Three wrist motors need a mount that also shuts the elbow's gear case. Datum: the wheels' common axis at the case's rear face; (y, z) in mm, z up.

Motor axes: (-67.7, 86.7), (67.7, 86.7), (61.6, -78.8). Motor faces lie 22 behind the case. Each motor is 130 square, weighs 10 kg and has a 110 x 4 spigot and four holes for M8 on 145. Peak torque is 21 N m. Pinions 84, 84 and 96 across enter with their motors.

The case has M10 threads at (0, 117), (±104, 6), (-13, -122), (-84, -46) and 8 mm dowels at (±110, -14). It is open within 79 of the datum axis and needs M10 x 1 grease plugs.

A 25 x 42 x 9 bearing sits on the datum axis, flush with the case face, pushed forward by a 1.8 mm high spring.

Stay above z = -160, and above -90 where y is under -58. 1,000 yearly.

The plate sets three gear meshes, so positions matter more than strength. I mill it from 22 mm thick 6061-T6, which is light on a moving arm, in two set-ups.

From the rear come three 110 mm pilots, 5 deep, with through-holes 2 mm wider than each pinion, so a motor draws out complete. The M8 threads are blind, to keep the grease in. From the front comes the bearing's seat, 10.8 deep for bearing and spring, with 11.2 mm left behind it.

One dowel has a round hole and the other a slot that points at it, so the distance between the dowels may vary.

The top M10 screw lies partly under two motor flanges. All five heads are therefore sunk 15 mm, with 7 mm of grip left.

The grease ports sit at (-48, 0) and (-22, -62), over the open case and clear of the motors. The lower corner on that side is cut away for the housing below.

CAD program (CadQuery, mm):

```python
"""Motor plate.

x points forward, from the motors to the case, and z up. The brief's datum lies at (88, 0, 250); the forearm's line is the wheels' common axis.
"""

import math
import cadquery as cq

FOREARM_Z = 250
TIGHT = 0.012  # play of the bearing's outer ring in its seat, on the diameter: the spring must be able to slide it
LEAD = 0.5  # lead-in chamfer
DOWEL_PLAY, DOWEL_FLOAT = 0.02, 1  # a clocking dowel in its slot: across it, and each way along it


def polar(r, angle):
    return r * math.cos(math.radians(angle)), r * math.sin(math.radians(angle))


def turned(profile, places):
    """A profile in (x, radius), revolved about a line along x through each place (y, z)."""
    tool = cq.Workplane("XY").polyline(profile).close().revolve(360, (0, 0, 0), (1, 0, 0))
    return cq.Workplane("XY").newObject([tool.translate((0, y, z)).val() for y, z in places])


POINT = 0.3  # height of a drill's point, in diameters

WRIST_MODULE, WRIST_TEETH = 2, {"roll": (40, 70), "bend": (40, 70), "twist": (46, 54)}  # pinion, wheel
WRIST_CENTRES = {axis: WRIST_MODULE * sum(teeth) / 2 for axis, teeth in WRIST_TEETH.items()}


def tip_r(module, teeth):
    return module * (teeth / 2 + 1)


MOTOR_PILOT_D, MOTOR_BOLT_CIRCLE = 110, 145
BEARING_D, BEARING_T = 42, 9  # 6905
WAVE_ROOM = 1.8
WRIST_MOTOR_X = 66
CASE_BACK_X = 88
WRIST_MOTOR_ANGLES = {"roll": 128, "bend": 52, "twist": -52}  # about the forearm's line, from +y toward +z
CASE_SCREWS, CASE_DOWELS = [(0, 367), (104, 256), (-104, 256), (-13, 128), (-84, 204)], [(-110, 236), (110, 236)]  # y, z

MOTOR_PLATE, PLATE_GRIP = [(-134, 403, 8), (134, 403, 8), (134, 97, 8), (-28, 97, 14), (-42, 168, 20), (-104, 190, 14), (-134, 224, 14)], 7  # y, z
PLATE_PORTS = [(-48, 250), (-22, 188)]

thickness = CASE_BACK_X - WRIST_MOTOR_X
middles = {}
for axis, angle in WRIST_MOTOR_ANGLES.items():
    y, z = polar(WRIST_CENTRES[axis], angle)
    middles[axis] = (y, FOREARM_Z + z)
motors = list(middles.values())


def rear():
    """The motors' face, with (y, z) as its coordinates."""
    return cq.Workplane("YZ", origin=(WRIST_MOTOR_X, 0, 0))


plate = rear().polyline([(y, z) for y, z, _ in MOTOR_PLATE]).close().extrude(thickness)
for y, z, r in MOTOR_PLATE:
    corner = cq.selectors.NearestToPointSelector((WRIST_MOTOR_X + thickness / 2, y, z))
    plate = plate.edges(corner).fillet(r)

# bearing seat
seat_r, seat_x = (BEARING_D + TIGHT) / 2, CASE_BACK_X - BEARING_T - WAVE_ROOM
plate = plate.cut(turned(
    [(seat_x, 0), (seat_x, seat_r), (CASE_BACK_X - LEAD, seat_r), (CASE_BACK_X, seat_r + LEAD), (CASE_BACK_X, 0)],
    [(0, FOREARM_Z)],
))

# dowel, reamed 8 x 10
locating, clocking = CASE_DOWELS
plate = plate.cut(turned(
    [(CASE_BACK_X, 0), (CASE_BACK_X, 4), (CASE_BACK_X - 10, 4), (CASE_BACK_X - 10, 3.9),
     (CASE_BACK_X - 12, 3.9), (CASE_BACK_X - 12 - POINT * 7.8, 0)],
    [locating],
))

# dowel slot: it points at the first dowel, so the distance between the two may stray
slot_w = 8 + DOWEL_PLAY
plate = plate.cut(
    cq.Workplane("YZ", origin=(CASE_BACK_X, *clocking))
    .slot2D(slot_w + 2 * DOWEL_FLOAT, slot_w)
    .extrude(-10)
)

# pinion ways
for axis, (teeth, _) in WRIST_TEETH.items():
    plate = plate.cut(rear().pushPoints([middles[axis]]).circle(tip_r(WRIST_MODULE, teeth) + 1).extrude(thickness))

# motor pilots
pilot_r = MOTOR_PILOT_D / 2
plate = plate.cut(turned(
    [(WRIST_MOTOR_X, 0), (WRIST_MOTOR_X, pilot_r + LEAD), (WRIST_MOTOR_X + LEAD, pilot_r),
     (WRIST_MOTOR_X + 5, pilot_r), (WRIST_MOTOR_X + 5, 0)],
    motors,
))

# motor bolts, M8 x 15: threads that must not break into the grease behind their wall
bolts = []
for y, z in motors:
    for angle in (45, 135, 225, 315):
        dy, dz = polar(MOTOR_BOLT_CIRCLE / 2, angle)
        bolts.append((y + dy, z + dz))
plate = plate.cut(turned(
    [(WRIST_MOTOR_X, 0), (WRIST_MOTOR_X, 4), (WRIST_MOTOR_X + 15, 4), (WRIST_MOTOR_X + 15, 3.4),
     (WRIST_MOTOR_X + 17, 3.4), (WRIST_MOTOR_X + 17 + POINT * 6.8, 0)],
    bolts,
))

# plate screws, M10, with counterbores
plate = plate.cut(rear().pushPoints(CASE_SCREWS).circle(18 / 2).extrude(thickness - PLATE_GRIP))
plate = plate.cut(rear().pushPoints(CASE_SCREWS).circle(11 / 2).extrude(thickness))

# spot-faced M10 x 1 ports for grease plugs, through the wall
face_x = WRIST_MOTOR_X + 1
plate = plate.cut(turned(
    [(WRIST_MOTOR_X, 0), (WRIST_MOTOR_X, 9), (face_x, 9), (face_x, 5), (face_x + 12, 5),
     (face_x + 12, 4.5), (CASE_BACK_X, 4.5), (CASE_BACK_X, 0)],
    PLATE_PORTS,
))

result = plate
```
